Please design the axle on which a pool cleaner's brush turns. It rotates with the brush at 262 rpm.

Datum is the middle between the two hangers. Each hanger has a plain 6.2 mm bore from 120.5 to 134.5. The brush isn't central: its left end cap grips the axle from −108.5 to −119.7, its right cap from 104.5 to 115.7, and a drive gear follows up to 119.7. All three have 8.1 mm bores with a driving flat 3.35 mm from the axis, all facing the same way, and are pushed on from the ends.

When the brush jams, the drive slips at 0.8 N m, with 35 N on the gear. Set down nose first, the cleaner puts 100 N on the brush, half at each hanger. Wet, sandy, no grease. 20,000 a year.

Steel that runs in wet plastic bores must not rust, or it would grind them out. So this is stainless 316 bar of 8 mm, turned to 6 mm at each end, 269 mm long in all.

The journals start at ±119.5 and end flush with the hangers at ±134.5. Each shoulder stands 1 mm from its hanger but never reaches it: the full bar between the flats can't enter the caps, so axle and brush float together, by 0.8 mm either way, until the left cap or the gear meets its hanger. Since the journals are thinner than the bar, caps and gear slide over them.

A flat is milled at each end, 3.3 mm from the axis, and leaves 7.3 mm across. Both lie on the same side, so they can be cut in one clamping. The left one starts at −108.5 and the right one at 104.5, because the brush sits off centre. Neither touches the journals, whose radius is only 3 mm, so these stay round.

At the gear's end a journal sees (50 + 35) N × 8 mm over 21.2 mm³, or 32 MPa.

The part in CadQuery (millimetres):

```python
"""Brush axle, drawn along Z: z = 0 is the middle between the hangers, +Z points right, to the gear's end, and the flats face +Y."""

import cadquery as cq

AXLE_D = 8
BRUSH_X = -2
BRUSH_L = 226
BRUSH_HUB = 6.5
BRUSH_FLAT = 3.3
BRUSH_PLAY = 0.8
HANGER_X = 127.5
HANGER_W = 14
SPINDLE_D = 6


def brush_axle_sizes():
    """Half lengths to the shoulder and the end, and where the two flats end."""
    return HANGER_X - HANGER_W / 2 - BRUSH_PLAY - 0.2, HANGER_X + HANGER_W / 2, (BRUSH_X - BRUSH_L / 2 + BRUSH_HUB, BRUSH_X + BRUSH_L / 2 - BRUSH_HUB)


shoulder, end, flats = brush_axle_sizes()
spindle = cq.Workplane("XY").cylinder(2 * end, SPINDLE_D / 2).faces("|Z").edges().chamfer(0.5)
axle = cq.Workplane("XY").cylinder(2 * shoulder, AXLE_D / 2).faces("|Z").edges().chamfer(0.5).union(spindle)

for z0, z1 in ((-end, flats[0]), (flats[1], end)):
    flat = (
        cq.Workplane("XY")
        .box(10, 5 - BRUSH_FLAT, z1 - z0, centered=(True, False, False))
        .translate((0, BRUSH_FLAT, z0))
    )
    axle = axle.cut(flat)

result = axle
```
